A robotic mower parks on this base to charge, guided the last stretch by its shape. Datum: the ground on the centre line, between the two screws of the charging head; x toward the entrance.
- The head stands on feet at (0, ±66), z 53, held by 3.5 mm screws from below. Its cover spans x -31 to 59 and y ±101, with its lower edge at z 83.
- An adapter plug and the boundary wire enter the head from behind, through a window 18 mm wide at z 67.5.
- The mower's nose stops near x 52 and is about 340 mm wide ahead of the wheels. The wheels, 51 mm wide and 357 mm apart, then stand near x 386 and carry up to 37 N each. A caster, 60 mm across and 26 mm wide, runs ahead of them on the centre line and then stands near x 153.
- The head's contacts expect the mower to stand 9 mm above the ground.
- The nose may be 15 mm off centre when it arrives.
- Two lawn pegs hold the base: 16 mm shanks, 26 mm heads.
- It ships in a carton of 650 x 550 mm, and lies on wet grass all season.

A large, thin tray on uneven ground must flex without cracking, so it is one PP moulding with 2.5 mm walls, 634 x 532 mm. It parts on the ground plane.

The plate's top is at 9 mm, as the contacts need. Its edge is only 3.5 mm high and ramps up over 18 mm, so the drive wheels roll on easily. The ramp runs right across the entrance, for the sake of the caster. To climb an upright step of 9 mm, the caster would need a push as large as its load (√(30² - 21²) / 21 = 1.02), about twice that for the 3.5 mm edge (√(30² - 26.5²) / 26.5 = 0.53). Thirteen slots in the middle let rain and clippings through, and 3 mm ribs in the wheels' path give grip. Ribs underneath carry the plate below the drive wheels, and its slotted middle, where the caster runs. The bars between the slots are 9 x 2.5 mm and up to 250 mm long. Without ribs, only 5 N on two of them would bend them 13 mm (2.5 x 250³ / (192 x 1300 x 11.7)), so they would sag the 6.5 mm to the ground. Four cross ribs, 57 mm apart, therefore stand under them, between those at x 164 and x 449. With 15 N on two bars, these give less than 2 mm, even if they turn freely on the ribs (7.5 x 57³ / (48 x 1300 x 11.7) = 1.9).

Two hollow guide walls, almost 120 mm high, follow an oval that closes in toward the head. They leave the nose roughly 15 mm on each side, the error allowed. At the back the wall drops to 53 mm as a seat for the head, and a thin lip rises to 83 mm to close the gap under its cover.

A cross-shaped opening, made by a slide, passes plug and wire, and a groove leads the wire in. The peg holes are 18 mm wide, sunk, with six ribs each that centre the head.

The model, in CadQuery:

```python
"""Dock base. The origin lies on the ground, 274 mm from the brief's datum toward the entrance."""

import math
import cadquery as cq

WALL = 2.5  # thickness
DRAFT = 1
MID = (3.5, 2.7, 3.9, 8)
DOCK_OUTLINE = [(-326, 0), (-306, 82), (-259, 145), (-190, 194), (-100, 229), (0, 251), (100, 263), (182, 266), (238, 258), (267, 233), (285, 188), (300, 110), (308, 0)]
DOCK_Z, DOCK_EDGE, DOCK_RAMP = 9, 3.5, 18
DOCK_CENTRE = -40
DOCK_OUTER = [(0, 270, 216), (60, 267, 213), (95, 262, 208), (130, 252, 199)]  # height and half axes of the guide walls
DOCK_INNER = [(0, 218, 181), (66, 223, 185), (130, 240, 193)]
DOCK_PROFILE = [(-34, 0), (-42, 75), (-56, 119), (-194, 116), (-231, 53), (-360, 53)]
DOCK_LEDGE, DOCK_LEDGE_Z, DOCK_STEP, DOCK_STEP_Z = [(-46, 196), (-50, 128), (-205, 110), (-205, 140), (-120, 186)], 30, (172, 160), 18
DOCK_LIP_W, DOCK_LIP_Z, DOCK_CROSS = 176, 83, [(6, 40, 100), (20, 52, 73)]  # width, from and to
DOCK_SLOT_PITCH, DOCK_SLOT_W = 18, 9
DOCK_SLOTS = [(-92, 158), (-92, 158), (-92, 156), (-92, 152), (-88, 146), (-48, 74), (-6, 78)]  # from the middle outward
DOCK_RIBS = [((95, 101), (127, 141), 6), ((102, 160), (100, 193), 6), ((122, 208), (101, 246), 3)]  # ends, rows
DOCK_RIB_PITCH, DOCK_PEG, DOCK_PEG_D, DOCK_PEG_RIBS = 29, (230, 218), 36, 6
HEAD_SCREW = (-274, 66)
UP = cq.Vector(0, 0, 1)


def both_sides(places):
    return [(x, side * y) for x, y in places for side in (-1, 1)]


def curve(xs, values):
    """The cubic spline through the values, as a function of x."""
    steps = [b - a for a, b in zip(xs, xs[1:])]
    rates = [(b - a) / h for a, b, h in zip(values, values[1:], steps)]
    bends = [0] * len(xs)
    for _ in range(30):
        for i in range(1, len(steps)):
            bends[i] = (6 * (rates[i] - rates[i - 1]) - steps[i - 1] * bends[i - 1] - steps[i] * bends[i + 1]) / (2 * (steps[i - 1] + steps[i]))

    def value(x):
        i = min(max(sum(knot <= x for knot in xs) - 1, 0), len(steps) - 1)
        a, b = x - xs[i], xs[i + 1] - x
        return values[i] + rates[i] * a - a * b * (bends[i] * (steps[i] + b) + bends[i + 1] * (steps[i] + a)) / (6 * steps[i])
    return value


def stations(count):
    return [i / 3 for i in range(3 * count - 2)]


def half_ring(rows):
    """Points on the smooth, symmetric loop through the rows: three to a row."""
    flipped = [(x, -y) for x, y in rows]
    loop = flipped[:0:-1] + list(rows) + flipped[-2::-1]
    x, y = [curve(range(1 - len(rows), 2 * len(rows) - 1), column) for column in zip(*loop)]
    return [cq.Vector(x(t), y(t), 0) for t in stations(len(rows))]


def along(points):
    """The direction of a half ring at each point."""
    return [cq.Vector(0, 1, 0), *((b - a).normalized() for a, b in zip(points, points[2:])), cq.Vector(0, -1, 0)]


def inset(points, by):
    return [p + way.cross(UP).normalized() * by for p, way in zip(points, along(points))]


def level(points, z):
    return [cq.Vector(p.x, p.y, z) for p in points]


def ring(points):
    """The closed wire of a half ring and its mirror image."""
    right = [cq.Vector(p.x, p.y if 0 < i < len(points) - 1 else 0, p.z) for i, p in enumerate(points)]
    left = [cq.Vector(p.x, -p.y, p.z) for p in right[::-1]]
    return cq.Wire.assembleEdges([
        cq.Edge.makeSpline(half, tangents=[cq.Vector(0, half[1].y, 0), cq.Vector(0, -half[-2].y, 0)], parameters=list(range(len(half))), scale=False)
        for half in (right, left)])


def loft(wires, ruled=False):
    return cq.Workplane(obj=cq.Solid.makeLoft(wires, ruled))


def outline(corners, radius, grow=0):
    """A polygon with round corners, grown by so much."""
    wire = cq.Wire.makePolygon([cq.Vector(x, y, 0) for x, y in corners], close=True)
    wire = wire.fillet2D(radius, wire.Vertices())
    return wire.offset2D(grow)[0] if grow else wire


def oblong(length, width, radius):
    return cq.Sketch().rect(length, width).vertices().fillet(radius)


def rib(length, width, z0, z1, at=(0, 0), draft=DRAFT):
    """A rib of that size at its root z0, which narrows toward z1."""
    return cq.Workplane("XY", origin=(*at, z0)).rect(length, width).extrude(z1 - z0, taper=draft)


def peg(d, z0, z1, at, draft):
    """A round boss or core pin: d across at its free end z1, and wider toward its root z0."""
    length = abs(z1 - z0)
    return cq.Solid.makeCone(d / 2 + length * math.tan(math.radians(draft)), d / 2, length, cq.Vector(*at, z0), cq.Vector(0, 0, z1 - z0))


def block(x0, x1, y0, y1, z0, z1):
    return cq.Workplane("XY", origin=(x0, y0, z0)).box(x1 - x0, y1 - y0, z1 - z0, centered=False)


def dock_oval(z, a, b):
    return cq.Wire.assembleEdges([
        cq.Edge.makeEllipse(a, b, pnt=cq.Vector(DOCK_CENTRE, 0, z), angle1=start, angle2=start + 180) for start in (0, 180)])


def dock_walls(depth):
    """The guide walls as solids, less a skin of that depth."""
    outer = loft([dock_oval(z - 2, a - depth, b - depth) for z, a, b in DOCK_OUTER])
    inner = loft([dock_oval(z - 3 if not z else z, a + depth, b + depth) for z, a, b in DOCK_INNER], True)
    profile = outline([(DOCK_PROFILE[0][0] + 3, -30), *DOCK_PROFILE[1:], (DOCK_PROFILE[-1][0], -30)], 14, -depth)
    side_view = cq.Workplane("XY").add(profile).toPending().extrude(400, both=True).rotate((0, 0, 0), (1, 0, 0), 90)
    return outer.intersect(side_view).cut(inner)


def dock_ledges(depth):
    ledges = (
        cq.Workplane("XY")
        .add(outline(DOCK_LEDGE, 9, -depth))
        .toPending()
        .extrude(DOCK_LEDGE_Z - depth + 1, taper=8)
        .translate((0, 0, -1))
        .mirror("XZ", union=True)
    )
    a, b = DOCK_STEP
    step = loft([dock_oval(-1.5, a + 65 - depth, b + 35 - depth), dock_oval(DOCK_STEP_Z - depth, a + 64 - depth, b + 34 - depth)], True)
    room = loft([dock_oval(-2, a - 6 + depth, b - 6 + depth), dock_oval(DOCK_STEP_Z + 2, a + depth, b + depth)], True)
    step = step.cut(room).intersect(block(-400, DOCK_LEDGE[-1][0] - depth, -300, 300, -5, 50))
    return ledges.add(step)


def dock_plate(depth):
    edge = inset(half_ring(DOCK_OUTLINE), depth)
    plate = loft([
        ring(level(edge, -1 - depth)),
        ring(level(inset(edge, 0.1), DOCK_EDGE - depth)),
        ring(level(inset(edge, DOCK_RAMP), DOCK_Z - depth)),
    ], True)
    for at in both_sides([DOCK_PEG]):
        plate = plate.cut(peg(DOCK_PEG_D - 3 + 2 * depth, DOCK_Z + 1, WALL - depth - 0.01 * bool(depth), at, 10))
    return plate


def dock_body(depth):
    return dock_plate(depth).union(dock_walls(depth)).union(dock_ledges(depth))


def dock_cross():
    cross = cq.Workplane("XY")
    for width, z0, z1 in DOCK_CROSS:
        cross.add(cq.Workplane("YZ", origin=(-360, 0, (z0 + z1) / 2)).rect(width + 1.8, z1 - z0).extrude(61, taper=1))
    return cross


def dock_slots():
    slots = cq.Workplane("XY")
    for k, (x0, x1) in enumerate(DOCK_SLOTS):
        for side in (-1, 1) if k else (1,):
            slots.add(
                cq.Workplane("XY", origin=((x0 + x1) / 2, k * side * DOCK_SLOT_PITCH, DOCK_Z + 0.5))
                .placeSketch(oblong(x1 - x0, DOCK_SLOT_W, DOCK_SLOT_W / 2 - 0.5))
                .extrude(-WALL - 1, taper=3)
            )
    return slots


_, a, b = DOCK_OUTER[1]
lip = (
    loft([dock_oval(45, a + 0.5, b + 0.5), dock_oval(DOCK_LIP_Z, a - 1.5, b - 1.5)], True)
    .cut(loft([dock_oval(44, a - 3.5, b - 3.5), dock_oval(DOCK_LIP_Z + 1, a - 3.1, b - 3.1)], True))
    .intersect(rib(120, DOCK_LIP_W, DOCK_PROFILE[-1][1] - 1, DOCK_LIP_Z + 1, (-320, 0)))
)
dock = dock_body(0).union(lip).cut(dock_body(WALL))

ribs = cq.Workplane("XY")
for x, y, length in ((105, 130, 250), (80, 176, 200), (100, 226, 160)):  # feet
    for at in both_sides([(x, y)]):
        ribs.add(rib(length, 2, DOCK_Z - 1, 0, at))
for x, width in ((-110, 190), (-53, 240), (4, 240), (61, 240), (118, 240), (175, 258), (235, 258)):  # four of them carry the bars between the slots
    ribs.add(rib(2, width, DOCK_Z - 1, 0, (x, 0)))
dock = dock.union(ribs)

grips = cq.Workplane("XY")
for (x0, y0), (x1, y1), rows in DOCK_RIBS:  # ribs for the wheels to grip
    grip = (
        cq.Workplane("XY", origin=(0, 0, DOCK_Z - 1))
        .placeSketch(oblong(math.hypot(x1 - x0, y1 - y0) + 4, 4, 1.8))
        .extrude(4, taper=10)
    )
    turn = math.degrees(math.atan2(y1 - y0, x1 - x0))
    for side in (-1, 1):
        turned = grip.rotate((0, 0, 0), (0, 0, 1), side * turn)
        for k in range(rows):
            grips.add(turned.translate(((x0 + x1) / 2 + k * DOCK_RIB_PITCH, side * (y0 + y1) / 2, 0)))
for at in both_sides([DOCK_PEG]):  # they centre a peg's head
    grips.add(
        cq.Workplane("XY", origin=(*at, WALL - 0.5))
        .polarArray(DOCK_PEG_D / 2 - 2, 0, 360, DOCK_PEG_RIBS)
        .rect(5, 2)
        .extrude(DOCK_Z - WALL, taper=3)
    )
dock = dock.union(grips)

groove = rib(40, DOCK_CROSS[0][0] - 0.4, DOCK_CROSS[0][1] + 1, DOCK_Z, (DOCK_OUTLINE[0][0] + 6, 0), 0.6).cut(dock_walls(1))  # the wires' groove
dock = dock.cut(groove).cut(dock_slots()).cut(dock_cross()).cut(block(-400, 400, -300, 300, -10, 0))

holes = (
    cq.Workplane("XY", origin=(0, 0, -1))
    .pushPoints(both_sides([DOCK_PEG]))
    .circle(9)
    .pushPoints(both_sides([HEAD_SCREW]))
    .circle(MID[2] / 2)
    .extrude(200)
)
result = dock.cut(holes)
```
